The bottom of a robot's lift column: uprights are welded onto it, and the lift's drive hangs from it. 300 a year, indoors.

Positions (x, y) from the lift screw's axis:
- Base bolts, eight M12: x ±219, y ±70 and ±100.
- On the axis, a lock nut 42 mm over its corners is tightened from below. The screw's bearing stands on top with four M8 on Ø80, at 45°.
- Underneath, a brake: three M6 on Ø104, the first toward +y.
- An 80 mm square motor passes through at (155, −108) and slides 3 mm each way. Its carrier hangs on M8 screws at (92, −132), (94, −66), (140, −44).
- On top, a buffer, M8, at (0, −128), and a switch, M4, at (−35, −137) and (−35, −123).
- Cable bushes for Ø20 holes at (52, −126) and (−72, −126).

The column's panels leave 476 x 302 mm. The screw presses down with 1.6 kN, at peak 7 kN.

Everything meets in one plane here, so a flat plate is enough: S235, 472 x 301.4 x 15 mm, laser-cut.

**Thickness.** Take the peak of 7 kN at the middle, carried by the bolts 438 mm apart: 767 N m. Across the middle, less its holes, about 231 mm of plate is left, which gives 88 MPa. The uprights welded on top stiffen it further. Fifteen millimetres also gives the M8 screws a full thread.

**Openings.** The Ø56 hole leaves room for a socket round the lock nut. The motor's notch is open to the edge and clears it by 7 mm, so 4 mm remains when the belt is tensioned fully. Its inner corners have 8 mm radii.

**Order.** The outline, bolt holes and cable holes are cut flat. The threads are drilled and tapped after welding, so that bearing, brake and motor line up with each other on the finished frame.

The part in CadQuery (millimetres):

```python
"""Column sole."""

import math
import cadquery as cq


CLEAR = {3: 3.4, 4: 4.5, 5: 5.5, 6: 6.6, 8: 9, 10: 11, 12: 13.5}
DECK_Z = 250
COLUMN_D = 310
PANEL_T = 2
PANEL_PLAY = 0.3  # on each side between the frame and an end panel's flanges, for their powder coats and the bends; the screws draw the flanges home
FRAME_W = 472
FRAME_D = COLUMN_D - 4 * PANEL_T - 2 * PANEL_PLAY
SOLE_T = 15
COLUMN_BOLTS = [(x, y) for x in (-219, 219) for y in (-100, -70, 70, 100)]
SUPPORT = dict(w=79, t=27, spigot=63, spigot_l=30, pcd=80, ring=38, m=8, counterbore=15, seat=14)  # FK25 support unit
SOLE_HOLE = 56
SERVO = dict(at=(155, -108), w=80, length=215, flange=10, pcd=90, pilot=70, shaft=19)  # 80 mm frame servo
SERVO_PLATE_SCREWS = [(92, -132), (94, -66), (140, -44)]
LIFT_CABLE_AT, SWITCH_CABLE_AT, LIFT_CABLE_HOLE = (52, -126), (-72, -126), 20
SCREW_BRAKE = dict(d=88, z0=220, z1=DECK_Z, flange_d=120, flange_t=7, pcd=104, hub_d=31, hub_top=252, key_z=221)
BUFFER_Y = -128
SWITCH_AT = (-29, -130)
SWITCH_PITCH = 14


def sin(degrees):
    return math.sin(math.radians(degrees))


def cos(degrees):
    return math.cos(math.radians(degrees))


def circle_of(d, count, first=0):
    return [(d / 2 * cos(first + 360 * k / count), d / 2 * sin(first + 360 * k / count)) for k in range(count)]


SUPPORT_SCREWS = circle_of(SUPPORT["pcd"], 4, 45)
SWITCH_SCREWS = [(SWITCH_AT[0] - 6, SWITCH_AT[1] + d / 2) for d in (-SWITCH_PITCH, SWITCH_PITCH)]
SCREW_BRAKE_SCREWS = circle_of(SCREW_BRAKE["pcd"], 3, 90)


def make_column_sole():
    y, room = FRAME_D / 2, SERVO["w"] / 2 + 7
    x0, y1 = SERVO["at"][0] - room, SERVO["at"][1] + room
    servo_notch = (
        cq.Workplane("XY")
        .box(2 * room, y1 + y, SOLE_T, centered=False)
        .edges("|Z and >Y")
        .fillet(8)
        .translate((x0, -y, 0))
    )
    return (
        cq.Workplane("XY")
        .box(FRAME_W, FRAME_D, SOLE_T, centered=(True, True, False))
        .cut(servo_notch)
        .faces(">Z")
        .workplane(origin=(0, 0, SOLE_T))
        .pushPoints(COLUMN_BOLTS)
        .hole(CLEAR[12])
        .pushPoints([(0, 0)])
        .hole(SOLE_HOLE)
        .pushPoints([LIFT_CABLE_AT, SWITCH_CABLE_AT])
        .hole(LIFT_CABLE_HOLE)
        .pushPoints(SUPPORT_SCREWS)
        .hole(SUPPORT["m"])
        .pushPoints(SERVO_PLATE_SCREWS + [(0, BUFFER_Y)])
        .hole(8)
        .pushPoints(SCREW_BRAKE_SCREWS)
        .hole(6)
        .pushPoints(SWITCH_SCREWS)
        .hole(4)
    )


result = make_column_sole()
```
